Under a small toy quadcopter a lithium cell is taken out for every charge. This door keeps it in, and keeps children out.
Datum: craft centre, ground z = 0, nose +x, mm.
- Opening in a 1 mm floor, z 2.9 to 3.9: x ±18.65 by y ±8.75, widened to y ±9.6 within x ±10.15; a 6.3 wide tab to x 22.85; a 7.7 wide heel to x −20.45, with floor behind it.
- Seat above, at z 3.9, round a clear hatch of ±17.9 by ±8.75, open at the heel.
- M2 thread above (20.5, 0); M2 x 4 screw, head 4.0, with a waist and a 1.6 bore washer that must keep it in the door.
- Cell 30 x 17 x 8, centred x −2.4, rests on the door. Its connector, x 14.1 to 17.5, must not press on it. A foam pad above the cell, 3 thick, is squeezed to 2 when the door is shut.
- Opens only with a tool. A finger's push must not reach the cell.
- 100,000 a year.

A hook at one end and a screw at the other need only one screw, and the door swings in easily. I mould it in ABS, 1 mm thick and flush with the floor, 0.15 mm smaller all round than its opening.

The tongue at the tail is 6 mm wide and 1.3 mm thick, and reaches 1.6 mm past the plate's edge, over the floor. Its underside slopes at the tip to lead it in. The plate overlaps the seat by 0.6 mm at the ends and 0.7 mm at the two side wings, so a push from outside goes into the shell. The plate does bend on the way: a hard push of 30 N between the wings, on a span of 17.5 mm and a width of 20 mm in ABS of 2300 MPa, gives 30 × 17.5³ / (48 × 2300 × 1.67) = 0.9 mm. The cell lies on the plate and rises as far into the foam, which has 2 mm left, so it feels the soft foam and not the finger.

The screw hole is 2.2 mm: the thread passes, and the washer inside then holds the screw.

Two small ribs at the tail and a fence at the nose hold the cell lengthwise with 0.35 mm at each end. The fence is 10 mm wide and 2.4 mm high, and keeps the connector off the cell.

CAD program (FreeCAD, mm):

```python
"""Battery door. Its tongue hooks over the floor at the tail, and a captive screw at the nose draws it onto the ledge."""

import math

import FreeCAD as App
import Part
from FreeCAD import Vector

WALL = 1.0
DRAFT = 1.0
SHUT_DRAFT = 3.0
PLAY = 0.15
FLOOR_Z = 2.9
CELL = (30.0, 17.0, 8.0)
CELL_X = -2.4
CELL_PLAY = 0.35
CELL_RIB = (1.1, 1.8, 1.2)
CELL_RIB_Y = 2.1
CELL_FENCE = (10.0, 2.4)
HATCH_HALF = (17.9, 8.75)
DOOR_HALF = (18.5, HATCH_HALF[1] - PLAY)
DOOR_WING_HALF = (10.0, 9.45)
DOOR_HEEL_X = -20.3
DOOR_HEEL_W = 7.4
DOOR_TAB = (22.7, 6.0)
TONGUE = (1.6, 6.0, 1.3)
TONGUE_LEAD = 0.3
DOOR_SCREW_X = 20.5
DOOR_SCREW_HOLE = 2.2
SIDES = (1, -1)


def oblong(x, y, z, length, width):
    x0, x1 = x - length / 2, x + length / 2
    y0, y1 = y - width / 2, y + width / 2
    return Part.makePolygon([Vector(x0, y0, z), Vector(x1, y0, z), Vector(x1, y1, z), Vector(x0, y1, z), Vector(x0, y0, z)])


def drafted_block(x, y, z, length, width, height, draft):
    inset = 2 * height * math.tan(math.radians(draft))
    foot = oblong(x, y, z, length, width)
    top = oblong(x, y, z + height, length - inset, width - inset)
    return Part.makeLoft([foot, top], True, True)


def rounded_plate(x, length, width, radius):
    plate = Part.makeBox(length, width, WALL, Vector(x, -width / 2, FLOOR_Z))
    return plate.makeFillet(radius, [e for e in plate.Edges if e.BoundBox.ZLength > WALL / 2])


def door_plate():
    """The door's plate with its two wings, the heel at the tail and the screw's tab at the nose."""
    plates = [rounded_plate(-x, 2 * x, 2 * y, 0.5) for x, y in (DOOR_HALF, DOOR_WING_HALF)]
    plates.append(rounded_plate(0, DOOR_TAB[0], DOOR_TAB[1], 2))
    plates.append(rounded_plate(DOOR_HEEL_X, 4, DOOR_HEEL_W, 0.5))
    return plates[0].multiFuse(plates[1:]).removeSplitter()


inside, cell_end = FLOOR_Z + WALL, (CELL[0] + CELL_RIB[0]) / 2 + CELL_PLAY

tongue_points = [(1.2, 0), (0.6, TONGUE[2]), (-TONGUE[0], TONGUE[2]), (-TONGUE[0], TONGUE_LEAD), (-0.6, 0), (1.2, 0)]
tongue_wire = Part.makePolygon([Vector(DOOR_HEEL_X + x, -TONGUE[1] / 2, inside + z) for x, z in tongue_points])
additions = [Part.Face(tongue_wire).extrude(Vector(0, TONGUE[1], 0))]

# The cell lies between two ribs at the tail and a fence that keeps its connector off it
for side in SIDES:
    additions.append(drafted_block(CELL_X - cell_end, side * CELL_RIB_Y, inside, *CELL_RIB, SHUT_DRAFT))
additions.append(drafted_block(CELL_X + cell_end, 0, inside, CELL_RIB[0], *CELL_FENCE, DRAFT))

door = door_plate().multiFuse(additions).removeSplitter()
door = door.cut(Part.makeCylinder(DOOR_SCREW_HOLE / 2, WALL + 2, Vector(DOOR_SCREW_X, 0, FLOOR_Z - 1)))

result = door
Part.show(result)
```
